The motor of a micro servo needs its pinion: one each, 200,000 a year. Measure from the motor's front face, z outward.

The ground steel shaft is 0.70 mm in diameter and ends at z 2.7 mm; the motor's nose reaches z 0.4 mm. With the pinion already on it, the shaft is pushed through a 2.5 mm hole in the gear deck, so the pinion must pass that hole. It drives a 24-tooth wheel of module 0.15, 20 degrees, shifted -0.4, at 2.72 mm centres, with a ratio of 2. The wheel's teeth lie between z 1.85 and 2.35 mm and float 0.1 mm either way.

Expect 45,000 rpm unloaded, 0.25 mN m at stall, frequent reversals, and grease.

Half the wheel's 24 teeth gives 12, shifted +0.4 to match. Drawn pinion wire in C360 brass has that form already, so the lathe only drills and parts it, and a reamer sizes the bore. It measures 2.22 mm over the tips and passes the 2.5 mm hole with 0.14 mm all round.

The teeth hardly need length: the force at stall is 0.25 / 0.9 = 0.28 N. The grip on the shaft does, so the pinion is 1.2 mm long, against a 0.5 mm wheel. It sits from z 1.5 to 2.7 mm, flush with the shaft's end, and covers the wheel through all its float.

The bore is 0.69 mm, a press of 0.01 mm. That is 1.4% of the diameter, enough for the brass to yield a little at the bore, so the reamed size must be held closely. A 0.05 mm countersink starts the shaft squarely.

The model, in OpenSCAD:

```openscad
// Motor pinion. z = 0 is its end toward the motor, 1.5 mm out from the motor's front face.

$fn = 96;

MODULE = 0.15;
PRESSURE_ANGLE = 20;
SHIFT = 0.4;
THINNING = 0.01;
PINION_ADDENDUM = 1;  // in modules
PINION_DEDENDUM = 1.35;
PINION_TEETH = 12;
BREAK = 0.05;
MOTOR_PINION_LONG = 1.2;
MOTOR_PINION_BORE = 0.69;  // reamed within 0.004 for the ground shaft

ARC_STEPS = 12;
eps = 0.01;

function polar(r, angle) = r * [cos(angle), sin(angle)];

function tip_diameter(teeth) = MODULE * (teeth + 2 * (PINION_ADDENDUM + SHIFT));

// Involute of an angle, in degrees
function involute(angle) = tan(angle) * 180 / PI - angle;

// Points of the arc from a through b to c
function arc(a, b, c) =
    let (
        u = b - a,
        v = c - a,
        d = 2 * cross(u, v),
        centre = a + [v.y * (u * u) - u.y * (v * v), u.x * (v * v) - v.x * (u * u)] / d,
        start = a - centre,
        corner = acos(((a - b) * (c - b)) / (norm(a - b) * norm(c - b))),
        sweep = sign(d) * (360 - 2 * corner)
    )
    [for (i = [0:ARC_STEPS])
        let (t = sweep * i / ARC_STEPS)
        centre + [start.x * cos(t) - start.y * sin(t), start.x * sin(t) + start.y * cos(t)]];

// Involute teeth with round roots, the first one on +x. The pinion is shifted out.
module gear_plan(teeth) {
    pitch = MODULE * teeth / 2;
    tip = tip_diameter(teeth) / 2;
    base = pitch * cos(PRESSURE_ANGLE);
    root = pitch + MODULE * (SHIFT - PINION_DEDENDUM);
    foot = max(base, root + 0.38 * MODULE);
    low = min(foot, root + MODULE / 2);
    middle = foot + 0.45 * (tip - foot);

    // Half the angle that a tooth takes at radius r
    function half(r) =
        (MODULE * (PI / 2 + 2 * SHIFT * tan(PRESSURE_ANGLE)) - THINNING) / (2 * pitch) * 180 / PI
        + involute(PRESSURE_ANGLE) - involute(acos(min(1, base / r)));

    polygon([
        for (k = [0:teeth - 1])
            let (here = 360 * k / teeth, beyond = 360 * (k + 1) / teeth)
            each concat(
                arc(polar(foot, here - half(foot)),
                    polar(middle, here - half(middle)),
                    polar(tip, here - half(tip))),
                [for (i = [1:ARC_STEPS - 1])
                    polar(tip, here + half(tip) * (2 * i / ARC_STEPS - 1))],
                arc(polar(tip, here + half(tip)),
                    polar(middle, here + half(middle)),
                    polar(foot, here + half(foot))),
                arc(polar(low, here + half(foot)),
                    polar(root, (here + beyond) / 2),
                    polar(low, beyond - half(foot)))
            )
    ]);
}

difference() {
    linear_extrude(MOTOR_PINION_LONG)
        gear_plan(PINION_TEETH);

    translate([0, 0, -eps])
        cylinder(h = MOTOR_PINION_LONG + 2 * eps, d = MOTOR_PINION_BORE);

    // Countersink at the motor end
    translate([0, 0, -eps])
        cylinder(h = BREAK + 2 * eps,
                 r1 = MOTOR_PINION_BORE / 2 + BREAK + eps,
                 r2 = MOTOR_PINION_BORE / 2 - eps);
}
```
